Needed: the front of a small headlamp in a mower's nose, 50,000 a year. It gathers the light of four LEDs and houses their board.

Datum: the board's LED side, forward positive, mm.
- Board: 59.2 × 14.2 × 1.6, with four LEDs on its centreline, 15 apart.
- Behind the board, 3.4 of potting compound is poured, and this part must hold it.
- The part sits in an opening 62.1 × 17.1 with small corner radii, in a wall that leans back 11° toward the top. It runs from about 4.7 to 7.3 forward at mid-height, 6.3 to 8.9 at the opening's lower edge and 3.0 to 5.6 at its upper edge. The joint must be watertight.
- The LEDs give off 1.1 W.
- Outdoors in sun, with water jets and grass thrown against the front.

One clear piece can be lens, housing and potting cup together, which leaves only the joint to the wall to seal. I mould it in UV-stabilised polycarbonate, which takes knocks, sun and the LEDs' warmth, in a polished cavity.

The body is 62 × 17 mm at its back and narrows by 0.5° toward the front. It leaves about 0.15 mm on each side in the opening for adhesive. The body ends 7.6 forward, so along the lower edge of the leaning wall the joint is only 1.3 mm deep, against 2.6 mm at the top. The adhesive must fill that depth without a gap.

A pocket 5 mm deep at the back takes the board and the potting. Its step is the board's stop. In front of the board lies an air space of 5.2 mm, then a window 1.8 mm thick.

Behind the window a convex dome faces each LED, 2.7 mm high and 8.7 mm across, with its tip 2.5 mm from the board. It follows r² = 2.93 h + 1.51 h² at a depth h from its tip; this takes in all light within 40°, about 41%, and turns it forward. A short cone with a flat end 5 mm across would not gather the light. Its end would pass all within 34° of the axis unbent, and its flank would turn only the light between 34° and 40° forward, about 9% of the whole. On the front four low discs, 0.5 mm high, mark the lamps. A rim 0.6 mm high runs round the front face and takes scratches before they do. Each disc is flat on top, and at 9.6 mm across it covers the dome's beam. In a hollow ring, a 45° flank would throw back about 3% of the LED's light, and a shallow cone in the middle would bend the beam there by about 4°. Dome, window and disc together are 5 mm thick, but they are fed through the 1.8 mm window, which sets first and then lets no more pressure through. So the domes can sink or hold voids, however long the mould holds its pressure. A hot mould and a high pressure lessen this, and the part must cool until the domes are firm. The first mouldings must show whether the mould's domes have to be cut deeper to make up for the sink.

CAD program (FreeCAD, mm):

```python
"""Lamp lens, y up and z forward. The board's LED side, the datum, lies at z = 329, and the board's centre at y = 165."""

import math
import FreeCAD as App
import Part
from FreeCAD import Vector

DRAFT = 1.5
LAMP, LAMP_Z, LAMP_BACK, LAMP_PITCH = (31, 8.5), 165, 329, 15  # half sizes
LAMP_BOARD, POTTING = (29.6, 7.1, 1.6), 3.4


def lean(height, draft=DRAFT):
    return abs(height) * math.tan(math.radians(draft))


def ring(plan, z, inset=0.0):
    """Control points of the straights and rounded corners of an anticlockwise outline. plan: half sizes and corner radius."""
    x, y, r = plan[0] - inset, plan[1] - inset, plan[2] and max(plan[2] - inset, 0.5)
    tips = [Vector(a, LAMP_Z + b, z) for a, b in ((x, -y), (x, y), (-x, y), (-x, -y))]

    def toward(p, q):
        return p + (q - p) * (r / (q - p).Length)

    runs = []
    for k, tip in enumerate(tips):
        before, after = tips[k - 1], tips[(k + 1) % 4]
        if r:
            runs.append([toward(tip, before), tip, toward(tip, after)])
        runs.append([toward(tip, after), toward(after, tip)])
    return runs


def edge(run):
    if len(run) == 2:
        return Part.LineSegment(*run).toShape()
    curve = Part.BezierCurve()
    curve.setPoles(run)
    return curve.toShape()


def block(plan, root, tip, inset=0.0, draft=DRAFT):
    """A drafted extrusion of a plan that narrows from the level root to the level tip."""
    foot = ring(plan, root, inset)
    head = ring(plan, tip, inset + lean(tip - root, draft))
    faces = [Part.Face(Part.Wire([edge(run) for run in runs])) for runs in (foot, head)]
    for a, b in zip(foot, head):
        if len(a) == 3:
            faces.append(Part.makeRuledSurface(edge(a), edge(b)))
        else:
            faces.append(Part.Face(Part.makePolygon([a[0], a[1], b[1], b[0], a[0]])))
    return Part.Solid(Part.Shell(faces))


def dome(focus, tip, root, index=1.585):
    """A lens about z whose hyperbolic face turns the light from a point at z = focus straight forward. index: the refractive index, here polycarbonate's."""
    height, a = root - tip, 2 * (index - 1) * (tip - focus)
    r = math.sqrt(a * height + (index ** 2 - 1) * height ** 2)
    face = Part.BezierCurve()
    face.setPoles([Vector(0, 0, tip), Vector(a * height / (2 * r), 0, tip), Vector(r, 0, root)])
    face.setWeight(2, r / math.sqrt(a * height))
    back = Part.makePolygon([Vector(r, 0, root), Vector(0, 0, root), Vector(0, 0, tip)])
    profile = Part.Face(Part.Wire([face.toShape(), *back.Edges]))
    return profile.revolve(Vector(0, 0, 0), Vector(0, 0, 1), 360)


LAMP_FRONT, LAMP_RIM = 336, LAMP_BACK - LAMP_BOARD[2] - POTTING

plan = (*LAMP, 2)
lens = block(plan, LAMP_RIM, LAMP_FRONT + 0.6, draft=0.5)
lens = lens.cut(block(plan, LAMP_FRONT + 0.6, LAMP_FRONT, 1.8, 20))
lens = lens.cut(block((*LAMP_BOARD[:2], 0), LAMP_RIM, LAMP_BACK, -0.2, 1))  # holds the board and its potting
lens = lens.cut(block(plan, LAMP_BACK, LAMP_FRONT - 1.8, 2))

optics = []
for k in range(4):
    x = (k - 1.5) * LAMP_PITCH
    optics.append(dome(LAMP_BACK, LAMP_FRONT - 4.5, LAMP_FRONT - 1.8).translated(Vector(x, LAMP_Z, 0)))  # gathers the light of each LED
    optics.append(Part.makeCone(5.4, 4.8, 0.5, Vector(x, LAMP_Z, LAMP_FRONT)))  # flat, so that the beam leaves it unbent

result = lens.multiFuse(optics).removeSplitter()
Part.show(result)
```
